Housing for a status light on top of a small test rover, of which five are built a year. It stands on a flat deck in dusty indoor air and must shine upward. Datum: the middle of its footprint on the deck.

- The deck is 2 mm thick here, with 3.4 mm holes at y = ±22 mm. M3 screws, 6 mm long, come up from below.
- The lead comes up through an 8 mm hole at y = 10 mm. Round it lies an O-ring, 16 mm outside, that needs a flat face above it.
- Light source: an LED strip, 8 x 18 mm and 2 mm high, centred at y = -5 mm.
- A 2 mm thick diffusing window covers it and must lie flush.
- A hand may press on it with 200 N.

The block has to hold a window, hide the strip and seal on the deck. I mill it from 6061-T6: 60 x 26 mm, 7 mm high, with 10 mm corners and a 0.8 mm chamfer on top for hands.

The height adds up from below: a 2 mm floor, 3 mm for the 2 mm strip, and 2 mm for the window. The well is 32 x 12 mm, long enough for the strip and the lead's hole side by side.

The window's recess is 54 x 20 mm inside a 3 mm frame. It leaves a ledge 4 mm wide along the sides and 11 mm at the ends, about 650 mm², for glue and for the hand: 200 / 650 = 0.3 MPa.

The M3 threads lie in the solid ends, where 5 mm of metal takes the 4 mm of screw that passes the deck. No screw shows on top. The flat underside covers the whole O-ring.

The model, in CadQuery:

```python
"""Lamp block."""

import cadquery as cq

POCKET_R = 3
BLOCK_W, BLOCK_L, BLOCK_H, BLOCK_R, BLOCK_CHAMFER, BLOCK_FRAME = 26, 60, 7, 10, 0.8, 3
WINDOW_T = 2
BLOCK_SCREW_Y = 22
WELL_W = 12
WELL_L = 32
WELL_FLOOR = 2
LAMP_HOLE = 8
LAMP_HOLE_Y = 10


def rounded_rect(width, length, radius):
    return cq.Sketch().rect(width, length).vertices().fillet(radius)


window_outline = rounded_rect(BLOCK_W - 2 * BLOCK_FRAME, BLOCK_L - 2 * BLOCK_FRAME, BLOCK_R - BLOCK_FRAME)

block = (
    cq.Workplane("XY")
    .placeSketch(rounded_rect(BLOCK_W, BLOCK_L, BLOCK_R))
    .extrude(BLOCK_H)
    .faces(">Z")
    .edges()
    .chamfer(BLOCK_CHAMFER)
    .faces(">Z")
    .workplane()
    .placeSketch(window_outline)
    .cutBlind(-WINDOW_T)
    .faces(">Z")
    .workplane()
    .placeSketch(rounded_rect(WELL_W, WELL_L, POCKET_R))
    .cutBlind(WELL_FLOOR - BLOCK_H)
    .faces(">Z")
    .workplane()
    .pushPoints([(0, -BLOCK_SCREW_Y), (0, BLOCK_SCREW_Y)])
    .hole(3)
    .faces(">Z")
    .workplane()
    .pushPoints([(0, LAMP_HOLE_Y)])
    .hole(LAMP_HOLE)
)

result = block
```
